A cable chain runs beside a robot track. This part reaches out from the carriage and pulls the chain's moving end along.

Datum: the carriage plate's long edge and its underside; sideways, the part's own middle line.

1. Carriage: four M10 threads, 20 and 48 mm inside the edge, 22 mm to either side.
2. Chain bracket: 284 mm wide, centred 265 mm outside the edge, on spacers that stand level with the underside. Its four M8 screws are 224 mm apart outward and 44 mm apart along the track.
3. The cables leave the bracket downward through an opening of 50 × 180 mm, which must stay free.
4. Load: about 150 N down at the bracket, and up to 100 N·m of twist from the chain's free upper run.
5. To one side, a switch bracket stands 70 mm from the middle line.

Sixty are made a year, for a workshop with coolant mist.

Reaching 410 mm past the carriage with a flat strip would be springy, so this is a channel bent from 6 mm S235 sheet, 130 mm wide and 45 mm deep, flanges down. The top stays flat for the carriage and the chain's spacers.

At the plate's edge 150 N × 0.265 m = 40 N·m meet a section modulus of about 6,200 mm³: 6 MPa.

The width leaves 5 mm to the switch bracket and 40 mm of material beside the cable window, whose corners are rounded by 10 mm.

Twist is the weak side of an open channel. With 100 N·m over 265 mm it turns by about 100,000 × 265 / (80,000 × 15,000) = 0.022 rad, or 1.3°. A closed tube would be stiffer but would hide the nuts and block the cables. I accept the droop.

Laser cutting makes the window and all eight holes before two bends.

CAD program (build123d, mm):

```python
"""Tow arm, drawn where it stands on the track: x runs along the track, y outward and z up.

The carriage plate's long edge lies on y = 270 and its underside on z = 395; the part's middle line is x = -105.
"""

import math
from dataclasses import dataclass, replace
from functools import cache
from build123d import *

PITCH = {3: 0.5, 4: 0.7, 5: 0.8, 6: 1, 8: 1.25, 10: 1.5, 12: 1.75, 14: 1.5, 16: 2, 19: 1, 20: 2.5, 25: 1.5, 36: 1.5}  # ISO 261
CLEAR = {3: 3.4, 4: 4.5, 5: 5.5, 6: 6.6, 8: 9, 10: 11, 12: 13.5, 16: 17.5}  # ISO 273
COUNTERBORE = {3: 6.5, 4: 8, 5: 10, 6: 11, 8: 15, 10: 18, 12: 20, 16: 26}  # DIN 974
SLOT_ROOM = 1  # of a dowel along its slot, each way


def facing(way, at):
    """The plane at that coordinate which looks along way, such as "+Z"."""
    normal = Vector(*[way[1] == axis for axis in "XYZ"])
    return Plane(normal * at, (0, 1, 0) if way[1] == "X" else (1, 0, 0), normal if way[0] == "+" else -normal)


def spot(way, at, point):
    """A point in space from its coordinate along way and its other two, in the order x, y, z."""
    place = list(point)
    place.insert("XYZ".index(way[1]), at)
    return tuple(place)


def circle(diameter, count, start=0, centre=(0, 0)):
    turns = [math.radians(start + 360 * k / count) for k in range(count)]
    return tuple((centre[0] + diameter / 2 * math.cos(t), centre[1] + diameter / 2 * math.sin(t)) for t in turns)


def grid(firsts, seconds):
    return tuple((a, b) for a in firsts for b in seconds)


def oblong(us, vs, radius=0):
    return [(us[0], vs[0], radius), (us[1], vs[0], radius), (us[1], vs[1], radius), (us[0], vs[1], radius)]


def centred(size, middle=0):
    return middle - size / 2, middle + size / 2


@dataclass(frozen=True)
class Holes:
    """A pattern of holes that enter the face which lies at `at` and looks along `way`."""
    way: str
    at: float
    points: tuple
    d: float
    depth: float
    kind: str = "drill"  # or tap, ream
    through: bool = False
    counterbore: tuple = ()  # diameter, depth
    countersink: float = 0

    def places(self, lift=0.0):
        """Where the heads of their screws bear."""
        plane, sunk = facing(self.way, self.at), self.counterbore[1] if self.counterbore else 0
        return [Plane(spot(self.way, self.at, p), plane.x_dir, plane.z_dir).offset(lift - sunk).location for p in self.points]

    def threads(self):
        return [thread(False, self.d, tuple(p.position), tuple((p * Pos(0, 0, -self.depth)).position)) for p in self.places()]

    def above(self, thickness, sunk=0.0, **changes):
        """The clearance or dowel holes of the piece that lies on these."""
        at = self.at + (thickness if self.way[0] == "+" else -thickness)
        if self.kind == "ream":
            return Holes(self.way, at, self.points, self.d, thickness, "ream", True)
        return replace(Holes(self.way, at, self.points, CLEAR[self.d], thickness, "drill", True, (COUNTERBORE[self.d], sunk) if sunk else ()), **changes)

    def slot(self, toward=(0, 0)):
        """The last of these dowel holes as a slot that points at what centres the piece, so that its dowel only clocks it."""
        u, v = self.points[-1]
        return replace(self, points=circle(2 * SLOT_ROOM, 2, math.degrees(math.atan2(v - toward[1], u - toward[0])), (u, v)))

    def hole_and_slot(self):
        """For a piece that goes over this pair of dowels."""
        return replace(self, points=self.points[:1]), self.slot(self.points[0])

    @property
    def drill_d(self):
        """The drill that goes first."""
        if self.kind == "tap":
            return math.ceil(10 * (self.d - PITCH[self.d]) - 0.1) / 10
        return self.d - (0.2 if self.d <= 13 else 0.5) * (self.kind == "ream")

    @property
    def drilled(self):
        """Depth of that drill's full diameter."""
        return self.depth + (3 * PITCH[self.d] if self.kind == "tap" else 1 if self.kind == "ream" else 0)


def thread(male, d, start, end, pitch=None):
    return {"male": male, "d": d, "pitch": pitch or PITCH[d], "from": start, "to": end}


PLATE_T = 24.5
PLATE_Z = 395
CHAIN_Y = 535
TOW_PIN_X = -15
CHAIN_END_SCREWS = grid((-112, -68), (-112, 112))
CHAIN_WINDOW_X, CHAIN_WINDOW_L, CHAIN_WINDOW_W, CHAIN_WINDOW_R = -90, 50, 180, 10  # the cables leave the moving end downward
TOW_X, TOW_W, TOW_H, TOW_T, TOW_R, TOW_FROM, TOW_TO = TOW_PIN_X + CHAIN_WINDOW_X, 130, 45, 6, 8, 205, 680
TOW_TAPS = Holes("-Z", PLATE_Z, grid((TOW_X - 22, TOW_X + 22), (222, 250)), 10, PLATE_T, "tap", True)
TOW_CHAIN_HOLES = Holes("+Z", PLATE_Z, tuple((TOW_PIN_X + x, CHAIN_Y + y) for x, y in CHAIN_END_SCREWS), CLEAR[8], TOW_T, through=True)


def along(axis, centre=(0, 0), at=0):
    """The plane square to that axis, with its origin on a line through centre."""
    plane = facing("+" + axis, at)
    return Plane(spot("+" + axis, at, centre), plane.x_dir, plane.z_dir)


def outline(plane, corners):
    """A sketch through corners (u, v) or (u, v, radius)."""
    area = sum(a[0] * b[1] - a[1] * b[0] for a, b in zip(corners, [*corners[1:], corners[0]]))
    with BuildSketch(plane, mode=Mode.PRIVATE) as sketch:
        Polygon(*[c[:2] for c in (corners if area > 0 else corners[::-1])], align=None)
        for u, v, radius in (c for c in corners if len(c) > 2 and c[2]):
            fillet(sketch.vertices().sort_by_distance((u, v, 0))[0], radius)
    return sketch.sketch


def section(axis, at, corners):
    """An outline across that axis; its corners give the other two coordinates in the order x, y, z."""
    return outline(facing("-Y" if axis == "Y" else "+" + axis, at), corners)


def prism(axis, start, end, corners, mode=Mode.ADD):
    extrude(section(axis, min(start, end), corners), abs(end - start), dir=along(axis).z_dir, mode=mode)


def turned(profile, axis="Z", centre=(0, 0), mode=Mode.ADD):
    """Revolves corners (radius, place along the axis)."""
    plane = along(axis, centre)
    revolve(outline(Plane(plane.origin, plane.x_dir, -plane.y_dir), profile), Axis(plane.origin, plane.z_dir), mode=mode)


def drill(*patterns):
    for holes in patterns:
        r, sunk = holes.d / 2, holes.counterbore[1] if holes.counterbore else 0
        mouth = holes.countersink / 2 or r + 0.3 * (holes.kind == "ream" and not sunk)
        profile = [(0, 0), (holes.counterbore[0] / 2, 0), (holes.counterbore[0] / 2, -sunk), (r, -sunk)] if sunk else [(0, 0), (mouth, 0)]
        profile += [(r, r - mouth)] * (mouth > r) + [(r, -holes.depth)]
        if holes.through:
            profile += [(0, -holes.depth)]
        else:  # the drill runs on below the thread or the reamed length, and ends in its point
            pilot, deep = holes.drill_d / 2, holes.drilled
            profile += [(pilot, -holes.depth), (pilot, -deep)] * (pilot < r) + [(0, -deep - 0.6 * pilot)]
        with BuildPart(mode=Mode.PRIVATE) as cutter:
            turned(profile)
        with Locations(*holes.places(sunk)):
            add(cutter.part, mode=Mode.SUBTRACT)


@cache
def make_tow_arm():
    (left, right), low, web = centred(TOW_W, TOW_X), PLATE_Z - TOW_H, PLATE_Z - TOW_T
    with BuildPart() as channel:
        prism("Y", TOW_FROM, TOW_TO, [(left, low), (left, PLATE_Z, TOW_R + TOW_T), (right, PLATE_Z, TOW_R + TOW_T), (right, low),
                                      (right - TOW_T, low), (right - TOW_T, web, TOW_R), (left + TOW_T, web, TOW_R), (left + TOW_T, low)])
        prism("Z", web, PLATE_Z, oblong(centred(CHAIN_WINDOW_L, TOW_X), centred(CHAIN_WINDOW_W, CHAIN_Y), CHAIN_WINDOW_R), Mode.SUBTRACT)
        drill(TOW_TAPS.above(TOW_T), TOW_CHAIN_HOLES)
    return channel.part


result = make_tow_arm()
```
